An X-ray collimator has to hang on the tube housing, and the two do not fit each other directly. Design the adapter. Datum: the housing's port face, on the ray's axis, measuring away from the tube.

The port face is 116 mm in diameter, with four M6 threads, 12 mm deep, on an 84 mm circle. The collimator's collar has a socket with a 110.3 mm bore, 14 mm deep, whose rim stands 2 mm off the port face. Four radial M5 set screws in it press inward, 10 mm from the port face.

The focus lies 60 mm behind the port face. The ray must fill a field of 440 × 440 mm at 1,000 mm from the focus, corners included. Collimator and accessories weigh 7.6 kg and hang in every direction as the arm turns, above a patient: they must not drop if the set screws work a little loose. 120 a year.

The danger is a collimator that slides off, so the set screws must catch and not only grip. I turn a groove into the ring's outside, 6 mm wide and 3 mm deep, centred 10 mm from the port. A screw that loosens slightly still stands behind the groove's edge.

The ring is 110 mm outside, 0.3 mm under the socket, and 16 mm long: 14 mm to fill its depth, and 2 mm to hold the collar's rim off the port face. The screws to the tube are M6 and countersunk, because their heads must not touch the socket's floor.

At the ring's far end, 76 mm from the focus, the field's corners lie 311 × 0.076 = 24 mm from the axis. A 60 mm bore leaves 6 mm beyond that, and enough metal outside it for the screw heads.

Aluminium 6061-T6 is light and strong enough for 75 N. The ring is turned from tube in two chuckings, then drilled and countersunk.

The model, in FreeCAD:

```python
"""Port ring. The collimator's collar goes over it, and four screws bear in its groove. Its origin is the tube's port."""

import math
import FreeCAD as App
import Part
from FreeCAD import Vector

CLEAR = {3: 3.4, 4: 4.5, 5: 5.5, 6: 6.6, 8: 9, 10: 11, 12: 13.5}  # clearance holes, ISO 273 medium
LEAD_IN = 0.5  # chamfer on spigots, shaft ends and seats


def polar(radius, degrees, centre=(0, 0)):
    return centre[0] + radius * math.cos(math.radians(degrees)), centre[1] + radius * math.sin(math.radians(degrees))


def circle_of(diameter, count, first=0):
    return [polar(diameter / 2, first + 360 * k / count) for k in range(count)]


PORT_SCREWS = circle_of(84, 4, 45)
PORT_RING_D, PORT_RING_L, PORT_BORE = 110, 16, 60

ring = Part.makeCylinder(PORT_RING_D / 2, PORT_RING_L)
ring = ring.makeChamfer(LEAD_IN, [e for e in ring.Edges if isinstance(e.Curve, Part.Circle)])

# The groove, from z = 7 to 13
groove = Part.makeCylinder(PORT_RING_D / 2 + 1, 6, Vector(0, 0, 7))
groove = groove.cut(Part.makeCylinder((PORT_RING_D - 6) / 2, 6, Vector(0, 0, 7)))
ring = ring.cut(groove)
ring = ring.cut(Part.makeCylinder(PORT_BORE / 2, PORT_RING_L))

# Countersunk screw holes, 90 degrees
sink = 1.12 * 6
for x, y in PORT_SCREWS:
    ring = ring.cut(Part.makeCylinder(CLEAR[6] / 2, PORT_RING_L, Vector(x, y, 0)))
    ring = ring.cut(Part.makeCone(0, sink, sink, Vector(x, y, PORT_RING_L - sink)))

result = ring.removeSplitter()
Part.show(result)
```
